- Joins the rear of a pan gripper's thin sheet box to the deck above it.
- Datum: underside of the deck, at its middle, on the outer face of the box's rear wall.
- The deck is 10 mm thick and has four 4.5 mm holes, 4 mm behind the datum, at 60 and 135 mm each side. Screws come down through them.
- The box's rear wall is 400 wide and 1.5 thick, and its top edge stops 0.5 mm below the deck. The part laps the middle 300; the outer 50 at each side has a gasket under the deck. The wall carries two M4 nuts, 12 mm below the deck and 100 mm each side of the middle.
- The lap between wall and part is laid in sealant and must keep splashes out.
- The box weighs about 2.4 kg. Fitters take it off for service.
- 300 a year.

Thin sheet cannot take screws from above, so a solid bar has to turn the corner between deck and wall. The load is only about 24 N; what matters is a flat, wide lap for the sealant.

The plate is 300 mm long, the width of the wall between the gaskets, and hangs 30 mm down behind it. That puts the two box screws, 12 mm below the deck, well inside the sealed area. They pass through plain 4.5 mm holes into the wall's nuts.

Four M4 threads go into the upper edge. At 8 mm thick the plate leaves 2 mm of metal on each side of them, and centres them 4 mm behind the wall, under the deck's holes. They are 12 mm deep.

The lap on the wall does not keep splashes out by itself: they could still creep between the plate's upper edge and the deck, and over the top of the wall, which stops 0.5 mm short of the deck. So that edge is laid in sealant too, over its full 300 mm, before the four screws are tightened. The sealant goes all round the four threads, since water can also come down the deck's holes. The plate stays on the deck when the box comes off, so only the lap on the wall is laid afresh at service.

It is laser-cut from 6061 plate and drilled in a jig, which also sets the edge holes. No bend or milled face is needed.

The part in CadQuery (millimetres):

```python
"""Back plate, drawn lying flat. The origin is the brief's datum: x runs along the wall, y down from the deck, z to the rear, away from the box."""

import math
import cadquery as cq

PITCH = {3: 0.5, 4: 0.7, 5: 0.8, 6: 1, 8: 1.25, 10: 1.5, 12: 1.75, 16: 2}
CLEAR = {3: 3.4, 4: 4.5, 5: 5.5, 6: 6.6, 8: 9, 10: 11, 12: 13.5, 16: 18}

ADAPTER_H = 26
DECK_T = 10
DECK_REAR = -8
DECK_Z = -ADAPTER_H - DECK_T
CASE_END = 150
CASE_SCREWS_Y, BACK_PLATE_H, BACK_SCREWS_Y = (-100, 100), 30, (-135, -60, 60, 135)

POINT = math.tan(math.radians(20))


def tap(m, depth, runout=2):
    """A tapped hole's cutter, from the origin along +y; runout: pitches drilled beyond a thread."""
    core = (m - PITCH[m]) / 2
    end = depth + runout * PITCH[m]
    return (
        cq.Workplane("XY")
        .polyline([(0, 0), (m / 2, 0), (m / 2, depth), (core, depth), (core, end), (0, end + core * POINT)])
        .close()
        .revolve(360, (0, 0, 0), (0, 1, 0))
    )


CASE_SCREW_Z = DECK_Z - 12

# its upper edge is laid in sealant under the deck, and its front face on the wall
plate = (
    cq.Workplane("XY")
    .box(2 * CASE_END, BACK_PLATE_H, -DECK_REAR, centered=(True, False, False))
    .edges("|Z")
    .fillet(1)
    .faces(">Z")
    .workplane(origin=(0, 0, -DECK_REAR))
    .pushPoints([(y, DECK_Z - CASE_SCREW_Z) for y in CASE_SCREWS_Y])
    .hole(CLEAR[4])
)

for y in BACK_SCREWS_Y:
    plate = plate.cut(tap(4, 12).translate((y, 0, -DECK_REAR / 2)))

result = plate
```
